- Output wheel and shaft of a steering servo, 100,000 a year.
- Datum: wheel's underside, on the axis, z up, mm.
- Driver: steel, 11 teeth, module 0.4, shift +0.7, teeth a further 0.14 thicker, centres 8.45, z 0–2.4; reduction 2.7:1. Its wheel, Ø11.7, turns at z 3–5.8.
- Lower bearing: Ø3.85 bore, floor z −6.5, top −4.5. A gear's rim passes 2.2 from the axis at z −4.
- Upper bearing: bronze, Ø4.84, z 6.6–8.3; float 0.25.
- Sensor: plastic Ø2 shaft with flat, 1.4 across, up to z −2.8; no backlash.
- Arm hub: 4.8 mm, 20-tooth spline, z 9.5–12.9.
- M2 screw down to z 8.7 clamps a Ø3 sleeve standing at z 12.2.
- Fixed ribs from z 3, outside radius 4, must stop it at ±90°.
- Loads: 0.33 N m; 36 N sideways at z 20.5.

The teeth see 0.33 / 0.006 = 55 N. Thinned to make room for the driver's thick ones, they measure 0.62 mm at the root. A push at the tip, 0.75 mm higher, bends them with about 6 × 55 × 0.75 / (2.4 × 0.62²) = 268 MPa on a 2.4 mm face, more than filled nylon bears. So wheel and shaft are one piece of 42CrMo4. Metal injection moulding forms the 30 teeth, spline, lug and D hole together; quenching and tempering leave it tough for knocks.

Only the running surfaces are ground: Ø3.8 below, because the shaft there has to pass the neighbouring gear's rim, and Ø4.8 in the bronze.

The lug is 2 mm wide and reaches 5.2 mm out. At neutral it points away from the driving gear, so it never meets that gear's wheel within its 180° swing. Its top ends 0.25 mm under the bush and takes any lift.

In the D hole two small ribs bite 0.045 mm into the sensor shaft's flat, which removes the backlash. At the top, a shallow seat centres the sleeve over the M2 thread. The spline's end is chamfered to start the hub.

The part in FreeCAD (millimetres):

```python
"""Output gear."""

import math

import FreeCAD as App
import Part
from FreeCAD import Vector

DRAFT = 0.5
ROOT_R = 0.3
LEAD_IN = 0.3
MESH_4 = 0.4, (11, 0.7, 1.15, -0.36), (30, -0.2, 1.05, 0.38)
PRESSURE_ANGLE = 20
DECK_Z, WHEEL_GAP, END_PLAY = 16.3, 0.6, 0.25  # wheels that overlap lie further apart than they can float
GEAR_1_Z, GEAR_1_FACE = 16.6, 1
GEAR_2_Z, GEAR_2_FACE = GEAR_1_Z + GEAR_1_FACE + WHEEL_GAP, 2
OUTPUT_Z, OUTPUT_FACE, GROOVE_IN, GROOVE_OUT, GROOVE_H = GEAR_2_Z + GEAR_2_FACE + WHEEL_GAP, 2.4, 5, 8.6, 1.1
JOURNAL_D = 3.8
JOURNAL_Z = 14.3
SHAFT_D, SHAFT_TOP, GRIND_STOCK = 4.8, 33.7, 0.04
SPLINE_TEETH = 20
SPLINE_ROOT = 4.3
SPLINE_Z = 30.1
LUG_W = 2
LUG_R = 5.2
BUSH_Z = 27.4
POT_SHAFT_D = 2
POT_FLAT = 1.4
POT_SHAFT_TOP = 18
DRIVE_PLAY, DRIVE_RIB_R, DRIVE_RIB_PITCH, DRIVE_BITE = 0.06, 0.25, 1.1, 0.045
NEUTRAL = 270
SLEEVE_D = 3
SLEEVE_L = 10
SLEEVE_PLAY = 0.08
WASHER_Z = 43
SLEEVE_Z = WASHER_Z - SLEEVE_L
SAVER_SCREW_D = 2
SAVER_SCREW_PITCH = 0.4
TAPPED_L = 4.3
DRILLED_L = 5.2


def polar(radius, angle):
    return Vector(radius * math.cos(math.radians(angle)), radius * math.sin(math.radians(angle)), 0)


def rims(shape, z):
    """The full circles of a piece at that height."""
    return [e for e in shape.Edges if isinstance(e.Curve, Part.Circle) and e.isClosed() and abs(e.Curve.Center.z - z) < 0.01]


def spur(module, gear):
    """Involute teeth with round roots, the first one on +x."""
    count, shift, addendum, thinning = gear
    alpha = math.radians(PRESSURE_ANGLE)
    pitch = module * count / 2
    base, tip, root = pitch * math.cos(alpha), pitch + module * (shift + addendum), pitch + module * (shift - 1.25)
    start = max(base, root + module / 4)
    low, high = (math.sqrt(r ** 2 - base ** 2) for r in (start, tip))
    flank = [math.hypot(base, low + (high - low) * k / 4) for k in range(5)]

    def half(radius):
        roll = math.acos(min(base / radius, 1))
        return math.degrees((math.pi / 2 + 2 * shift * math.tan(alpha) - thinning) / count + math.tan(alpha) - alpha - math.tan(roll) + roll)

    step = 360 / count
    arcs = []
    for at in (k * step for k in range(count)):
        for radii in (flank[:3], flank[2:]):
            arcs.append(Part.Arc(*(polar(r, at - half(r)) for r in radii)))
        arcs.append(Part.Arc(*(polar(tip, at + side * half(tip)) for side in (-1, 0, 1))))
        for radii in (flank[:1:-1], flank[2::-1]):
            arcs.append(Part.Arc(*(polar(r, at + half(r)) for r in radii)))
        arcs.append(Part.Arc(polar(start, at + half(start)), polar(root, at + step / 2), polar(start, at + step - half(start))))
    return Part.Face(Part.Wire([arc.toShape() for arc in arcs]))


def serration(play=0):
    """The output spline: 4.8 mm, 20 teeth."""
    step = 360 / SPLINE_TEETH
    corners = [(SHAFT_D, -0.12), (SHAFT_D, 0.12), (SPLINE_ROOT, 0.4), (SPLINE_ROOT, 0.6)]
    points = [polar((d + play) / 2, (k + share) * step) for k in range(SPLINE_TEETH) for d, share in corners]
    return Part.Face(Part.makePolygon(points + points[:1]))


def flatted(play=0):
    """The D section of the potentiometer's shaft."""
    radius = (POT_SHAFT_D + play) / 2
    x = POT_FLAT - (POT_SHAFT_D - play) / 2
    y = math.sqrt(radius ** 2 - x ** 2)
    arc = Part.Arc(Vector(x, y, 0), Vector(-radius, 0, 0), Vector(x, -y, 0))
    flat = Part.LineSegment(Vector(x, -y, 0), Vector(x, y, 0))
    return Part.Face(Part.Wire([arc.toShape(), flat.toShape()]))


finished = True

top, spline_z, sleeve_z, lug_top, foot = (z - OUTPUT_Z for z in (SHAFT_TOP, SPLINE_Z, SLEEVE_Z, BUSH_Z - END_PLAY, JOURNAL_Z))
stock = 0 if finished else GRIND_STOCK

gear = serration().extrude(Vector(0, 0, top - spline_z))
gear.translate(Vector(0, 0, spline_z))
gear = gear.common(Part.makeCone(SHAFT_D / 2 + top - spline_z - LEAD_IN, SHAFT_D / 2 - LEAD_IN, top - spline_z, Vector(0, 0, spline_z)))
gear = gear.fuse(Part.makeCylinder(SHAFT_D / 2 + stock, spline_z)).removeSplitter()
gear = gear.fuse(Part.makeCylinder(SHAFT_D / 2 + GRIND_STOCK, lug_top)).removeSplitter()
gear = gear.fuse(spur(MESH_4[0], MESH_4[2]).extrude(Vector(0, 0, OUTPUT_FACE))).removeSplitter()

# stop lug, which points away from the driver at neutral; its top takes the lift, under the bush
profiles = []
for z in (OUTPUT_FACE, lug_top):
    inset = (z - OUTPUT_FACE) * math.tan(math.radians(DRAFT))
    x, y = LUG_R - inset, LUG_W / 2 - inset
    profiles.append(Part.makePolygon([Vector(inset, -y, z), Vector(x, -y, z), Vector(x, y, z), Vector(inset, y, z), Vector(inset, -y, z)]))
lug = Part.makeLoft(profiles, True, True)
lug.rotate(Vector(0, 0, 0), Vector(0, 0, 1), 180 - NEUTRAL)
gear = gear.fuse(lug).removeSplitter()

groove = Part.makeCylinder(GROOVE_OUT / 2, GROOVE_H).cut(Part.makeCylinder(GROOVE_IN / 2, GROOVE_H))
gear = gear.cut(groove).removeSplitter()

# journal, which runs in the lower bearing
gear = gear.fuse(Part.makeCylinder(JOURNAL_D / 2 + stock, -foot, Vector(0, 0, foot))).removeSplitter()
seat_h = OUTPUT_Z - DECK_Z - END_PLAY
gear = gear.fuse(Part.makeCone(JOURNAL_D / 2 + GRIND_STOCK, JOURNAL_D / 2 + 2 * GRIND_STOCK, seat_h, Vector(0, 0, -seat_h))).removeSplitter()
gear = gear.makeFillet(ROOT_R, [*rims(gear, GROOVE_H), min(rims(gear, 0), key=lambda e: e.Curve.Radius)])
gear = gear.makeChamfer(0.2, rims(gear, foot))

# D hole; two ribs bite into the flat of the potentiometer's plastic shaft, so that the feedback has no backlash
drive_l = POT_SHAFT_TOP + 0.4 - JOURNAL_Z
drive = flatted(DRIVE_PLAY).extrude(Vector(0, 0, drive_l))
for y in (-DRIVE_RIB_PITCH / 2, DRIVE_RIB_PITCH / 2):
    drive = drive.cut(Part.makeCylinder(DRIVE_RIB_R, drive_l, Vector(POT_FLAT - POT_SHAFT_D / 2 - DRIVE_BITE + DRIVE_RIB_R, y, 0)))
drive.translate(Vector(0, 0, foot))
gear = gear.cut(drive)

# seat of the sleeve, and the thread of the M2 screw
sink_r = SLEEVE_D / 2 + 0.12
sink_h = sink_r / math.tan(math.radians(60 / 2))
gear = gear.cut(Part.makeCylinder((SLEEVE_D + SLEEVE_PLAY) / 2, top - sleeve_z, Vector(0, 0, sleeve_z)))
gear = gear.cut(Part.makeCone(0, sink_r, sink_h, Vector(0, 0, top - sink_h)))
if finished:
    gear = gear.cut(Part.makeCylinder(SAVER_SCREW_D / 2, TAPPED_L, Vector(0, 0, sleeve_z - TAPPED_L)))
    gear = gear.cut(Part.makeCylinder((SAVER_SCREW_D - SAVER_SCREW_PITCH) / 2, DRILLED_L, Vector(0, 0, sleeve_z - DRILLED_L)))

result = gear.removeSplitter()
Part.show(result)
```
